- A packed parachute stands in a drone's rear bay. During a 7 g catapult launch it pushes aft, and this piece must hold it under its hatch.
- Parachute bag: 1.0 kg, 104 mm wide, 120 mm high, soft.
- Neighbours: two plywood side rails, 3 mm thick and 20 mm high, inner faces 106 mm apart. Their centre line is 90 mm above the bay floor. They can be slotted wherever needed, and the joint is bonded.
- Datum for depth: the piece's front face, 1 mm behind the bag. A servo's mounting plate begins 18 mm behind that face, and at the rails' height the hatch's swinging arm reaches to 10 mm behind it.
- The bag must slide out upward without snagging.
- Dry interior, −20 to +45 °C. 300 needed a year.

The push is 1.0 kg × 7 × 9.81 = 69 N. Spread over the 106 mm between the rails it bends the piece with 69 × 106 / 8 = 910 N·mm. A strip 20 mm high and 5 mm thick, with one long edge rounded to 2 mm, has 81 mm³ of section modulus, so it sees 11 MPa, which plywood carries easily.

Laser-cut plywood is light, bonds to the rails with the same glue, and needs no tooling. The strip is as high as the rails, so its edges line up with theirs. The flat face is smooth, but the laser leaves its lower edge square, and the soft bag could bulge under the strip and catch there on its way up. So the lower front edge is rounded to a 2 mm radius from rail to rail with a stock router cutter, and sanded smooth. The tabs would fit either way round, so the strip is bonded in with this edge down and toward the bag.

Each end has a tab 12 mm high and 3 mm long that fills a slot through the rail's thickness. The tabs carry the push on wood, about 35 N each. Glue only keeps the parts together. The 5 mm thickness leaves 13 mm to the servo plate and 5 mm to the hatch's arm.

The part in build123d (millimetres):

```python
"""Bay stop. x runs across the bay, y up and z forward: the rear face is at z = 0, the front face at z = 5."""

from build123d import *

CHUTE_BAG = (104, 158, 120)
BAY_PLAY = 1
BAY_RAIL_H = 20
BAY_TAB = 12
FRAME_T = 5
RIB_T = 3
EDGE_R = 2


def outline(points, radius=0):
    with BuildSketch() as sketch:
        turn = sum(a[0] * b[1] - a[1] * b[0] for a, b in zip(points, [*points[1:], points[0]]))
        Polygon(*(points if turn > 0 else points[::-1]), align=None)
        if radius:
            fillet(sketch.vertices(), radius)
    return sketch.sketch


def window(u, v, radius=0):
    return outline([(u[0], v[0]), (u[1], v[0]), (u[1], v[1]), (u[0], v[1])], radius)


def pad(at, wide, high, radius=0):
    return window((at[0] - wide / 2, at[0] + wide / 2), (at[1] - high / 2, at[1] + high / 2), radius)


BAY_HALF = CHUTE_BAG[0] / 2 + BAY_PLAY
thickness = FRAME_T
shapes = [pad((0, 0), 2 * BAY_HALF, BAY_RAIL_H), pad((0, 0), 2 * (BAY_HALF + RIB_T), BAY_TAB)]
cuts = ()
holes = ()

with BuildPart() as piece:
    with BuildSketch():
        for shape in shapes:
            add(shape)
        for cut in cuts:
            add(cut, mode=Mode.SUBTRACT)
        for d, places in holes:
            with Locations(*places):
                Circle(d / 2, mode=Mode.SUBTRACT)
    extrude(amount=thickness, dir=(0, 0, 1))
    # The lower front edge is round, so that the bag slides up past it
    fillet(piece.edges().filter_by(Axis.X).group_by(Axis.Y)[0].sort_by(Axis.Z)[-1], EDGE_R)

result = piece.part
```
